- Passes the motion on between the motor's pinion and the next gear in the brush drive of a robot vacuum.
- Datum: its fixed pin, and the gear's lower face.
- Pinion: module 0.5, 12 teeth, profile shift +0.3, 8.25 mm away, covering heights up to 3.5 mm.
- Next gear: module 0.5, 44 teeth, shift +0.3, 16.25 mm away on the opposite side, from 0 to 3 mm.
- It turns on a 2 mm steel pin through a sintered bush, 5 mm outside and 3 mm long, which must stay fixed in the gear.
- The case allows from -0.2 to 4.1 mm in height.
- 4,550 rpm. The teeth together push it sideways with about 5 N when running, and three times that at the limit.
- Greased for life.
- 50,000 a year.

Both spacings ask for 21 teeth: 0.5 x (12 + 21) / 2 = 8.25 and 0.5 x (21 + 44) / 2 = 16.25 mm. Both neighbours have a shift of +0.3, so these teeth have -0.3 to keep the spacings.

The gear is moulded in acetal, which runs quietly against its neighbours. Its bearing is the hard point. 5 N on 2 x 3 mm is 0.8 MPa, and the pin's surface runs at 0.48 m/s, together 0.4 MPa m/s. That is too much for plain acetal and easy for the sintered bush.

The bush is pressed into a 4.92 mm seat, with 2 mm of plastic left below the teeth. The press still moves the teeth outward by about 0.03 mm, which takes 0.02 of the 0.1 mm backlash in each mesh and does no harm. The bush stops on a 0.8 mm thick shoulder round a 3.6 mm hole. That makes the gear 3.8 mm high, which leaves 0.5 mm of end play.

The part in build123d (millimetres):

```python
"""Idler gear."""

import math
from build123d import *

DRAFT = 1.0
PRESS = 0.08  # interference of a seat in plastics
SHIFT, BACKLASH = 0.3, 0.1
IDLER_STAGE = (0.5, 12, 21)
FACE = 3.0
PIN_D = 2.0  # the gears' pins are shut in between case and lid
IDLER_BUSH, IDLER_SHOULDER = (5.0, PIN_D + 0.03, 3.0), 0.8  # sintered bush 2 x 5 x 3: the idler loads it with 0.4 MPa m/s, of 1.6 that it bears


def cos(angle):
    return math.cos(math.radians(angle))


def tan(angle):
    return math.tan(math.radians(angle))


def outline(*corners):
    """A closed sketch through corners (x, y) or (x, y, radius)."""
    points = [c[:2] for c in corners]
    if sum(a[0] * b[1] - a[1] * b[0] for a, b in zip(points, points[1:] + points[:1])) < 0:
        points.reverse()
    with BuildSketch() as sketch:
        Polygon(*points, align=None)
        for x, y, radius in (c for c in corners if len(c) > 2 and c[2]):
            fillet(sketch.vertices().sort_by_distance((x, y, 0))[0], radius)
    return sketch.face()


def prism(sketch, z0, z1, draft=DRAFT, on=Plane.XY):
    """The sketch extruded from z0, where it is widest, to z1."""
    way = (0, 0, abs(z1 - z0))
    solid = Solid.extrude_taper(sketch, way, draft) if draft else Solid.extrude(sketch, way)
    return (solid if z1 > z0 else solid.mirror(Plane.XY)).moved(on.location * Pos(0, 0, z0))


def pad(sketch, z0, z1, draft=DRAFT, on=Plane.XY):
    add(prism(sketch, z0, z1, draft, on))


def hole(d, z0, z1, at=(0, 0), on=Plane.XY, lead=0.0):
    """A straight hole from z0 to z1, with a lead-in chamfer at z0."""
    way = math.copysign(lead, z1 - z0)
    mouth = [(d / 2 + lead, z0), (d / 2, z0 + way)] if lead else [(d / 2, z0)]
    add(turned((0, z0), *mouth, (d / 2, z1), (0, z1)).moved(on.location * Pos(*at)), mode=Mode.SUBTRACT)


def turned(*corners, arc=360):
    """A section (r, z) revolved about z; a part of a ring lies evenly to both sides of -y."""
    solid = Solid.revolve(Plane.XZ * outline(*corners), arc, Axis.Z)
    return solid if arc == 360 else solid.rotate(Axis.Z, -90 - arc / 2)


def gear_outline(module, teeth, shift, turn=0):
    """Involute teeth; one points along turn."""
    pitch = module * teeth / 2
    base, tip, root = pitch * cos(20), pitch + module * (1 + shift), pitch - module * (1.25 - shift)
    involute = lambda r: math.sqrt(max((r / base) ** 2 - 1, 0)) - math.acos(min(base / r, 1))
    half = lambda r: (module * (math.pi / 2 + 2 * shift * tan(20)) - BACKLASH / 2) / (2 * pitch) + involute(pitch) - involute(r)
    start, edges = max(base, root), []
    for k in range(teeth):
        middle = math.radians(turn) + 2 * math.pi * k / teeth
        at = lambda r, side, step=0: Vector(r * math.cos(middle + step + side * half(r)), r * math.sin(middle + step + side * half(r)))
        for side in (-1, 1):
            edges.append(Edge.make_three_point_arc(at(start, side), at((start + tip) / 2, side), at(tip, side)))
            if root < base:
                edges.append(Edge.make_line(at(root, side), at(start, side)))
        edges += [Edge.make_line(at(tip, -1), at(tip, 1)), Edge.make_line(at(root, 1), at(root, -1, 2 * math.pi / teeth))]
    face = Face(Wire(edges))
    return face if face.normal_at().Z > 0 else -face


def follower_teeth(stage, shift=-SHIFT):
    return gear_outline(stage[0], stage[2], shift, 180 / stage[2])


with BuildPart() as gear:
    pad(follower_teeth(IDLER_STAGE), 0, FACE + IDLER_SHOULDER, 0)
    hole(IDLER_BUSH[0] - PRESS, FACE + IDLER_SHOULDER, IDLER_SHOULDER, lead=0.3)
    hole(IDLER_BUSH[0] - 1.4, 0, FACE)

result = gear.part
```
